Design the upright for both rear corners of a wafer dryer's frame: it stands on a bottom rail of 25 mm square stainless tube, ends 1,577 mm higher under the top skin, and takes half of a 250 N sideways push at its top. Measured from its lower end, 25 mm frame tubes meet its front face at 158, 348, 849 and 1,565 mm and its inner face at 308, 809, 1,329, 1,445 and 1,565 mm; M5 screws hold the rear covers at 40, 283, 358, 424, 469, 783, 858, 924, 969 and 1,517 mm, and the side skin at 12, 382, 769, 1,157 and 1,539 mm. The cleanroom is at 20 °C, leaked water may reach the post, and 300 are needed a year.

Nine tubes join the post above the rail, and it carries fifteen screws, so I use 25 × 3 mm square tube in 304 stainless steel. It is as wide as its neighbours, welds to them without brackets and needs no paint. It is sawn square to 1,577 mm and drilled.

A 3 mm wall would give an M5 screw fewer than four turns of thread (3 / 0.8), so the holes are 7 mm, for rivet nuts. The ten rear holes go through the rear wall only. The five side holes go through both side walls, so one post serves the left and the right corner.

The weakest section is at the lowest side hole, where both side walls are cut. Even if the post stood alone, 125 N × 1,565 mm over a section modulus of 1,240 mm³ gives about 158 MPa. Annealed 304 yields at about 205 MPa.

CAD program (OpenSCAD, mm):

```openscad
// Rear post.

$fn = 96;

HEIGHT = 1690;
KNEE_Z = 440;
TILT = 10;  // lean of the front
BAY = 508;  // pitch of the chambers along it
SKIN_T = 10;
SEAM = 1;
SIDE_SCREW_Z = [115, 485, 872, 1260, 1642];
TUBE = 25;
TUBE_WALL = 3;
RIVET_NUT_D = 7;
SILL_Z = 78;
POST_Z = SILL_Z + TUBE;
POST_TOP = HEIGHT - SKIN_T;
AXIS_UP = 334;
DECK_DROP = 284;
STRIP_BELOW = 38;
STRIP_ABOVE = 56;
STRIP_SCREW_Z = [-24, 42];
REAR_INSET = 30;
DECK_Z = [for (up = [BAY, 0]) KNEE_Z + (AXIS_UP + up) * cos(TILT) - DECK_DROP];  // upper, lower
REAR_PANELS = [
    [SILL_Z + SEAM, DECK_Z[1] - STRIP_BELOW - SEAM],
    [DECK_Z[1] + STRIP_ABOVE + SEAM, DECK_Z[0] - STRIP_BELOW - SEAM],
    [DECK_Z[0] + STRIP_ABOVE + SEAM, POST_TOP]
];
REAR_SCREW_Z = [for (panel = REAR_PANELS)
    [max(panel[0], POST_Z + 10) + REAR_INSET, panel[1] - 2 * REAR_INSET]];
eps = 0.01;

// Holes for rivet nuts at the given heights: in the +y wall, through both x walls.
module square_tube(length, rear = [], across = []) {
    difference() {
        linear_extrude(length)
            difference() {
                offset(r = TUBE_WALL) offset(delta = -TUBE_WALL)
                    square(TUBE, center = true);
                square(TUBE - 2 * TUBE_WALL, center = true);
            }
        for (z = rear)
            translate([0, TUBE / 2 + eps, z])
                rotate([90, 0, 0])
                    cylinder(d = RIVET_NUT_D, h = TUBE_WALL + 2 * eps);
        for (z = across)
            translate([-TUBE / 2 - eps, 0, z])
                rotate([0, 90, 0])
                    cylinder(d = RIVET_NUT_D, h = TUBE + 2 * eps);
    }
}

rear = concat(
    [for (pair = REAR_SCREW_Z) for (z = pair) z],
    [for (deck = DECK_Z) for (z = STRIP_SCREW_Z) deck + z]
);

square_tube(
    POST_TOP - POST_Z,
    rear = [for (z = rear) z - POST_Z],
    across = [for (z = SIDE_SCREW_Z) z - POST_Z]
);
```
